A flat-packed drawer cabinet needs a floor that ties its two sides together and shows as a rail below the lowest drawer. The space between the sides is 406 mm wide and 400 mm deep, and the lowest drawer front starts 22 mm above the case's underside. Each side offers a ledge 0.6 mm thick, level with the underside, which reaches 6 mm into the space over the middle 354 mm of the depth. It has slots 2 x 9.4 mm, centred 0.3 mm into the space, at 40 and 360 mm from the front. At each corner a leg has an M4 thread facing inward, 9 mm above the underside and 11.5 mm from the front or rear face; dragging the cabinet loads it with 118 N sideways. The back panel is screwed down at mid-width, 11.5 mm from the rear face. We make 2,000 a year, without special dies.

The part is an inverted pan in 0.6 mm DC01, laser cut and folded. Its 19 mm walls leave 3 mm below the drawer front, and the front wall is the visible rail. That wall has a 6 mm return along its lower edge, folded before the wall itself.

The side walls stand on the ledges. They are cut back by 0.6 mm there, so their ends stay level with the underside, and two 8 mm tabs on each drop into the slots. The buyer can therefore hook the sides on before fitting any screw.

Corner holes are 5.5 mm, to take up the scatter of the bends. They lie 10 mm below the floor's upper face, so a 16 mm washer reaches to within 2 mm of it. The drag load then goes in next to the fold and doesn't bend the middle of a thin wall. A weld nut under a 4.5 mm hole takes the back's screw.

The part in CadQuery (millimetres):

```python
"""Bottom, drawn upside down: z runs down from the middle of the floor's upper face, and the front is at -y."""

import cadquery as cq

T = 0.6
BEND_R = 1.0  # inside
RELIEF = 2  # notch at the ends of a bend
CORNER_GAP = 0.3  # between two walls of a pan
LAP = T + CORNER_GAP  # a wall stops this far short of the next one's outer face
TAB_W, TAB_L, TAB_R = 8, 3, 1.5  # locating tabs
CLEAR = 4.5
PLAY_HOLE = 5.5  # under a flanged head or a washer: takes up the scatter of the bends
WIDTH = 450
DEPTH = 400
STILE = 22
RAIL_H = 19
CASE_Z = 103  # underside of the case
FLOOR_Z = CASE_Z + RAIL_H
OPENING = WIDTH - 2 * STILE
SEAM = 11.5  # screws and legs stand this far in from an outer face
SEAM_Y = DEPTH / 2 - SEAM
RAIL_RETURN = 6
SIDE_FLANGE_L = DEPTH - 4 * SEAM  # stops short of the legs
LEDGE_TAB_Y = 160
LEG_L = 350
LEG_SCREW_Z = (CASE_Z + 9, FLOOR_Z + 9, LEG_L - 5)  # the leg's screws, above the ground; only the first passes through this part
BOTH = (-1, 1)
ON_FLOOR = (True, True, False)


def fold(at, height, length):
    """A strip along y, bent up at x = at."""
    outer = BEND_R + T
    return (
        cq.Workplane("XZ")
        .moveTo(at - RELIEF, 0)
        .lineTo(at - outer, 0)
        .tangentArcPoint((at, outer), relative=False)
        .lineTo(at, height)
        .lineTo(at - T, height)
        .lineTo(at - T, outer)
        .tangentArcPoint((at - outer, T), relative=False)
        .lineTo(at - RELIEF, T)
        .close()
        .extrude(length / 2, both=True)
    )


def wall(at, bend, length, height):
    """A wall with its outer face at x = at, wider above the bend."""
    plate = cq.Workplane("XY").box(T, length, height - RELIEF, centered=ON_FLOOR)
    return fold(at, height, bend).union(plate.translate((at - T / 2, 0, RELIEF)))


def tab():
    """Stands up from an edge along y."""
    return (
        cq.Workplane("XY")
        .box(T, TAB_W, TAB_L, centered=ON_FLOOR)
        .edges("|X and >Z")
        .fillet(TAB_R)
    )


def turned(part, angle):
    return part.rotate((0, 0, 0), (0, 0, 1), angle)


# side walls
side_x = OPENING / 2
side = wall(side_x, DEPTH - 2 * (RELIEF + T), DEPTH - 2 * LAP, RAIL_H)
side = side.cut(
    cq.Workplane("YZ", origin=(side_x, 0, 0))
    .pushPoints([(e * SEAM_Y, FLOOR_Z - LEG_SCREW_Z[0]) for e in BOTH])
    .circle(PLAY_HOLE / 2)
    .extrude(-T)
)
side = side.cut(
    cq.Workplane("XY")
    .box(2 * T, SIDE_FLANGE_L + 2 * RELIEF, 2 * T)
    .translate((side_x - T / 2, 0, RAIL_H))
)  # for the side's ledge
for e in BOTH:
    side = side.union(tab().translate((side_x - T / 2, e * LEDGE_TAB_Y, RAIL_H - T)))

# front and back walls cover the ends of the side walls
bend = OPENING - 2 * LAP
back = turned(wall(DEPTH / 2, bend, OPENING, RAIL_H), 90)
front = turned(wall(DEPTH / 2, bend, OPENING, RAIL_H - RELIEF), 270)

# return along the top of the front wall
front_face = cq.Plane(origin=(0, -DEPTH / 2, 0), xDir=(0, 0, 1), normal=(0, 1, 0))
rail_return = fold(RAIL_H, RAIL_RETURN, bend).val().moved(cq.Location(front_face))
front = front.union(cq.Workplane(obj=rail_return))

bottom = (
    cq.Workplane("XY")
    .box(OPENING - 2 * RELIEF, DEPTH - 2 * RELIEF, T, centered=ON_FLOOR)
    .union(side)
    .union(turned(side, 180))
    .union(back)
    .union(front)
    .cut(cq.Workplane("XY").center(0, SEAM_Y).circle(CLEAR / 2).extrude(T))
)

result = bottom
```
